A small robot's drive servos lie on their sides under a 12.7 mm pine board. This part carries the front end of one servo; a second one does the same, mirrored, on the other side.

Datum: x = 0 at the front end of the servo's case, y = 0 at the plane where its flange bears, z = 0 at the board's underside.

- The case is 20 mm high, from z = 0 to -20, and lies behind x = 0.
- The flange reaches 7.5 mm ahead of the case. It has two 4.2 mm holes at x = 4.25, z = -5 and -15.
- The board may be recessed by up to 4 mm.
- Inward there is room to y = -40. The floor is at z = -44; stay 15 mm clear of it.
- Loads: 10 N up or down from the stalled motor, and a pull of 25 N at the lower hole.
- Two a year, indoors.

The loads are small, so the block only has to hold screws and glue well. Pine does both, and it is sawn and drilled in minutes.

I make it 11 mm thick, 29.5 mm long and 24 mm high. Of the height, 2 mm sits glued in a housing in the board, 20 mm matches the servo and 2 mm stands below it. That puts the two pilots 7 and 17 mm from the top, and equally 7 and 17 mm from the bottom. So one block turned over serves the other side, and there is no left and right to mix up.

The pilots are 2.2 mm wide and 12 mm deep, for 2.9 mm screws. I set them 0.35 mm outward in the flange's holes, which brings them nearer the middle of the wood and helps against splitting. A gap of 0.25 mm lets the case drop in, and the four upright edges are rounded to 1.5 mm, as a router leaves the housing's corners.

The model, in OpenSCAD:

```openscad
// Front block. Its origin is the middle of the upper edge of the face that the flange bears on: x = 5.75, y = 0, z = 2 from the brief's datum.

$fn = 96;
eps = 0.01;

LEFT = 1;
RIGHT = -1;
SIDES = [LEFT, RIGHT];
SERVO_L = 41;
SERVO_W = 20;
SERVO_BACK = 10.5;
SERVO_MID = SERVO_L / 2 - SERVO_BACK;
FLANGE_HOLES = [49.5, 10];
REAR_D = 68;
REAR_Z = REAR_D / 2;
BASE_Z = REAR_Z + SERVO_W / 2;
BLOCK_T = 11;
BLOCK_R = 1.5;
BLOCK_GAP = 0.25;
HOUSING = 2;
BLOCK_TOP = BASE_Z + HOUSING;
FRONT_BLOCK_L = 29.5;
FRONT_BLOCK_H = SERVO_W + 2 * HOUSING;
FRONT_BLOCK_X = SERVO_MID + (SERVO_L + BLOCK_T) / 2 + BLOCK_GAP;
// set outward in the flange's holes, in pilots of the screws' core, so that the blocks don't split
BLOCK_SCREWS = FLANGE_HOLES[0] + 0.7;
BLOCK_PILOT = 2.2;
FRONT_SCREWS = [for (s = SIDES) [SERVO_MID + BLOCK_SCREWS / 2, REAR_Z + s * FLANGE_HOLES[1] / 2]];
BLOCK_PILOT_DEPTH = 12;
length = FRONT_BLOCK_L;
height = FRONT_BLOCK_H;
screws = FRONT_SCREWS;
middle = FRONT_BLOCK_X;

module wood() {
    difference() {
        translate([0, -length / 2, -height])
            linear_extrude(height)
                offset(r = BLOCK_R)
                    offset(delta = -BLOCK_R)
                        square([BLOCK_T, length], center = true);
        for (p = screws)
            translate([p[0] - middle, eps, p[1] - BLOCK_TOP])
                rotate([90, 0, 0])
                    cylinder(d = BLOCK_PILOT, h = BLOCK_PILOT_DEPTH + eps);
    }
}

wood();
```
